Rear housing for the camera head of a toy rover. Take X forward, Y left and Z up from the neck's hinge.

The front housing meets it at X 13, 79 mm wide, from Z 7 to 86. Its four screw bosses end at X 20, at Y ±28, Z 73.5 and Y ±29, Z 21.5, and their 2.6 mm screws must come from behind. A separate back cover with the hinge sits against X −19, with screws at Y ±23, Z 40 and Y ±12, Z 27.5. Its cheeks pass forward within Y ±17.4, up to Z 22. Round caps on their outer sides, 21.6 mm across about the hinge's axis, reach Y ±27.8 and are pressed on from the sides once your housing is in place. Two round pods on the cover, 20.2 mm across, stand behind X −19 at Y ±11.5, Z 52. Its vent panel lies over your top at Z 77.9, up to 13 mm either side of centre, and needs an air path below. The neck swings 20 degrees each way underneath.

A child may push the top edge back with 30 N, which is 2.6 N m about the hinge. Quantity: 100,000 a year.

The housing is visible and has to reach round the back cover, so I mould it in ABS with a 1.8 mm wall.

Its rear wall at X −19 takes the cover's four screws. Above and beside the pods the shell runs on as two horns to X −59, with a notch between them for the vent panel and round hollows that clear the pods. A window in the notch's floor lets air through to the vents.

The front housing's screws sit in hollow columns that run right through the shell, the upper two through the horns. They end 7 mm ahead of the seam, on the front's bosses, so the joint is pulled together well inside the edge. Each screw head bears on 1.8 mm of plastic.

The underside is open between Y ±36, so that the hinge's caps clear it and can go on from the sides, and a taller slot passes the cheeks and the neck that swings between them. The mould parts at the seam; a slide from below forms the open underside.

CAD program (CadQuery, mm):

```python
"""Head shell."""

import math
import cadquery as cq

WALL = 1.8
DRAFT = 1.0
CORNER, ROOT = WALL / 2, 0.5  # inside radii: where walls meet, and at the roots of ribs and bosses
SHUT_OFF = 4  # the lean of edges and steps along which the halves of a mould shut on each other
SCREW = dict(clear=2.9, flange=1.8)
NECK_R = 11
HEAD_HALF, HEAD_Z, HEAD_X = 39.5, (7, 86), (51, 13, -19, -59)  # face, seam, back, horn tips
_, seam, back, tips = HEAD_X
NOTCH_Z = 77.5
LINE_Z = 75
EAR_Y = (15.2, 17.4)
POD = (11.5, 52)
HEAD_SCREWS = [(28, 73.5), (-28, 73.5), (29, 21.5), (-29, 21.5)]
BACK_SCREWS, CHEEK_Z = [(way * y, z) for y, z in ((23, 40), (12, 27.5)) for way in (1, -1)], 22


def rect(a0, a1, b0, b1, radius=0):
    return [(a0, b0, radius), (a1, b0, radius), (a1, b1, radius), (a0, b1, radius)]


def paired(half, across=1):
    """A symmetric outline from its half; across is the coordinate that changes sign."""
    return half + [tuple(-v if k == across else v for k, v in enumerate(c)) for c in half[::-1]]


def outline(corners, plane, h=0, inset=0):
    """The closed wire of an outline with rounded corners (a, b, radius), moved inward by inset."""
    points = [cq.Vector(c[0], c[1], 0) for c in corners]
    ways = [(q - p).normalized() for p, q in zip(points, points[1:] + points[:1])]
    sense = math.copysign(1, sum(p.cross(q).z for p, q in zip(points, points[1:] + points[:1])))
    runs = []
    for corner, point, before, after in zip(corners, points, ways[-1:] + ways, ways):
        turn = math.atan2(before.cross(after).z, before.dot(after))
        point = point + cq.Vector(0, 0, sense).cross(before + after) * (inset / (1 + before.dot(after)))
        if len(corner) < 3 or not corner[2]:
            runs.append([(point.x, point.y)])
            continue
        radius = corner[2] - inset * sense * math.copysign(1, turn)
        reach = radius * math.tan(abs(turn) / 2)
        middle = point + (after - before).normalized() * (radius / math.cos(turn / 2) - radius)
        runs.append([(p.x, p.y) for p in (point - before * reach, middle, point + after * reach)])
    sketch = cq.Workplane(plane).workplane(offset=h).moveTo(*runs[-1][-1])
    for first, *arc in runs:
        sketch = sketch.lineTo(*first)
        if arc:
            sketch = sketch.threePointArc(*arc)
    return sketch.close()


def prism(corners, start, end, plane="YZ", inset=0, taper=DRAFT):
    """An extrusion along the normal of its plane that is widest at start and draws in toward end."""
    return outline(corners, plane, start, inset).extrude(end - start, taper=taper)


def turned(corners, at):
    """A body of revolution along X from its half section (radius, place along the axis)."""
    return (
        cq.Workplane("XY", origin=(0, *at))
        .polyline([(place, radius) for radius, place in corners])
        .close()
        .revolve(360, (0, 0, 0), (1, 0, 0))
    )


def bends(body, inside, where):
    """Selects the inside or the outside corners of a body; where picks them by their middles."""
    solid = body.solids().val()

    def picked(edge):
        at = edge.positionAt(0.5)
        if not where(at):
            return False
        faces = edge.ancestors(solid, "Face").Faces()
        if len(faces) < 2:
            return False
        one, other = [face.normalAt(at).normalized() for face in faces[:2]]
        # a step from one face toward the back of the other stays in the material only in an inside corner
        return one.cross(other).Length > 0.05 and solid.isInside(at + (one - other) * 0.01) == inside

    return body.solids().edges().filter(picked)


def round_bosses(points, reach):
    """Picks the corners round bosses, and leaves those in their holes."""
    return lambda at: any(reach[0] < math.hypot(at.y - y, at.z - z) < reach[1] for y, z in points)


HEAD_SECTION = paired([(HEAD_HALF - 10, HEAD_Z[0], 5), (HEAD_HALF, HEAD_Z[0] + 11, 6), (HEAD_HALF, HEAD_Z[1] - 6.5, 4.5), (HEAD_HALF - 6.5, HEAD_Z[1], 4.5)], 0)


def head_body(inset):
    side = [(seam + 5, -5), (seam + 5, 95), (tips + 6, 95), (tips, 80, 5), (tips + 2, 62, 5), (back, 52, 5), (back, 15, 4), (back + 12, -5)]
    notch = paired([(2, 11, 4), (tips - 5, 18.5)])
    notch_side = [(10, 100), (10, NOTCH_Z + 0.3 - inset), (back + inset, NOTCH_Z - inset), (back + inset, 0), (-80, 0), (-80, 100)]
    pod_r, pod_start, pod_end = 10.3 + inset, tips - 1, back + inset
    pod_wide = pod_r + (pod_end - pod_start) * math.tan(math.radians(0.6))
    pod = turned([(0, pod_start), (pod_wide, pod_start), (pod_r, pod_end), (0, pod_end)], POD)
    return (
        prism(HEAD_SECTION, seam, tips - 1, inset=inset, taper=1.2)
        .intersect(prism(side, -50, 50, "XZ", inset, 0))
        .cut(prism(notch, 0, 100, "XY", -inset, 0).intersect(prism(notch_side, -50, 50, "XZ", taper=0)))
        .cut(pod)
        .cut(pod.mirror("XZ"))
    )


def head_openings():
    """The way in for the cheeks of the hinge, the open underside, and the window under the vents."""
    return [
        prism(rect(-EAR_Y[1] - 0.4, EAR_Y[1] + 0.4, -30, CHEEK_Z + 0.9, 1), back - 5, seam + 1, taper=0.5),
        prism(rect(-36, 36, -30, NECK_R + 0.6), back - 1, 8.5),
        prism(rect(-9.5, 9.5, 66, NOTCH_Z + 3), back - 2, -3, taper=SHUT_OFF),
    ]


shell = head_body(0)
shell = bends(shell, True, lambda at: at.z > POD[1] + 10).fillet(ROOT)

# the room has rounded edges, which leave round inside corners in the shell
room = head_body(WALL)
shell = shell.cut(bends(room, False, lambda at: at.x < seam - 1).fillet(CORNER))

# screw bosses, trimmed to the inside of the walls
inside = head_body(WALL / 2).union(prism(rect(-34, 34, 15, 79), seam - 1, seam + 8))
for at in HEAD_SCREWS:
    boss = turned([(0, seam + 7), (3.9, seam + 7), (4.1, seam - 3), (4.6, seam - 4), (4.6 + 0.01 * (seam - tips), tips), (0, tips)], at)
    shell = shell.union(boss.intersect(inside))
shell = bends(shell, True, round_bosses(HEAD_SCREWS, (4.7, 5.5))).fillet(ROOT)
for at in HEAD_SCREWS:
    shell = shell.cut(turned([(0, seam + 8), (1.45, seam + 8), (1.45, seam + 7 - SCREW["flange"]), (2.7, seam + 7 - SCREW["flange"]), (2.85, seam - 5), (3.1, seam - 5.5), (3.1 + 0.009 * (seam - tips), tips - 1), (0, tips - 1)], at))

for opening in head_openings():
    shell = shell.cut(opening)
shell = shell.cut(cq.Workplane("YZ").workplane(offset=back - 4).pushPoints(BACK_SCREWS).circle(SCREW["clear"] / 2).extrude(8))

# the line round the sides and the horn tips
groove = outline([(HEAD_HALF - 0.35, LINE_Z), (HEAD_HALF + 0.5, LINE_Z - 0.9), (HEAD_HALF + 0.5, LINE_Z + 0.9)], "YZ", seam + 1).val()
line = cq.Workplane(obj=cq.Solid.extrudeLinear(groove, [], cq.Vector(tips - seam - 2, -1.55, 0)))
shell = shell.cut(line).cut(line.mirror("XZ"))
shell = shell.cut(prism([(tips + 1.1, LINE_Z), (tips, LINE_Z + 0.9), (tips, LINE_Z - 0.9)], -45, 45, "XZ", taper=0))

result = shell
```
